- One of two links that carry a robot's forearm from its elbow; this one is on the free side, opposite the servo.
- Datum: the elbow's axis, and the forearm's mid-plane square to it.
- Bearing on the axis: 16 mm outside, 5 mm wide, with an 18 × 1.1 mm flange against the link's inner face, 24 mm from the mid-plane.
- Between the links: a round knuckle, 35 mm in radius and 28 mm to each side of the mid-plane, cut flat at 22.4 mm. The forearm swings 100 degrees round it.
- Beyond the knuckle, the other link lies against the mid-plane. M3 screws pass through both links and the covers, 72 and 120 mm from the axis.
- Inside of the covers: 29 mm from the mid-plane at the elbow, 25 mm at the outer screw.
- Load: 65 N parallel to the axis, 238 mm out, shared by both links.
- Indoors. Two a year.

The link must start 24 mm off the mid-plane and end on it, clear of the knuckle. A flat strip with two bends does this. The slope is 45 degrees and starts 28 mm from the axis, so it passes the knuckle's round with more than 4 mm to spare.

The hand load bends both links where they lie together. At the first screw hole each takes 65 × (238 − 72) / 2 = 5.4 N m on a section of (24 − 3.4) × 3² / 6 = 31 mm³, or 175 MPa. That is close to the yield of soft aluminium sheet, but half that of S355, so 3 mm S355 it is, zinc plated.

The strip is 24 mm wide with round ends, which leaves 4 mm round the bearing. The bearing's seat is laser-cut undersize, and reamed for a press fit only after plating: 8 µm of zinc a side would take 16 µm off the bore, more than the 10 µm by which it is smaller than the bearing. Two 3.4 mm holes at 72 and 120 mm take the cover screws.

The part in OpenSCAD (millimetres):

```openscad
// Idler link.

$fn = 96;
eps = 0.01;

F688 = [8, 16, 5, 18, 1.1];
SEAT_F688 = F688[1] - 0.01;
LINK_T = 3;
JOGGLE_BEND = 6;
CHEEK = 24;
EYE_R = 12;
FORE_BOSSES = [72, 120];
CLEAR_M3 = 3.4;  // ISO 273, medium

function arc(c, r, from, to, n = $fn / 8) =
    [for (i = [0:n]) let (a = from + (to - from) * i / n) c + r * [cos(a), sin(a)]];

function reverse(v) = [for (i = [len(v) - 1:-1:0]) v[i]];

// The section of sheet t thick, stepping down by drop at 45 degrees from x = start, with inner bend radius r.
module joggle(x0, start, x1, drop, t, r) {
    rm = r + t / 2;
    tangent = rm * tan(22.5);
    upper = [start - tangent, drop + t / 2 - rm];
    lower = [start + drop + tangent, t / 2 + rm];

    function side(o) = concat(
        [[x0, drop + t / 2 + o]],
        arc(upper, rm + o, 90, 45),
        arc(lower, rm - o, 225, 270),
        [[x1, t / 2 + o]]
    );

    polygon(concat(side(t / 2), reverse(side(-t / 2))));
}

module forearm_outline() {
    difference() {
        hull()
            for (x = [0, FORE_BOSSES[1]])
                translate([x, 0]) circle(EYE_R);
        circle(d = SEAT_F688);
        for (x = FORE_BOSSES)
            translate([x, 0]) circle(d = CLEAR_M3);
    }
}

module idler_link() {
    start = 28;
    intersection() {
        rotate([90, 0, 0])
            linear_extrude(2 * (EYE_R + 1), center = true)
                joggle(-EYE_R - 1, start, FORE_BOSSES[1] + EYE_R + 1, CHEEK, LINK_T, JOGGLE_BEND);
        translate([0, 0, -eps])
            linear_extrude(40)
                forearm_outline();
    }
}

idler_link();
```
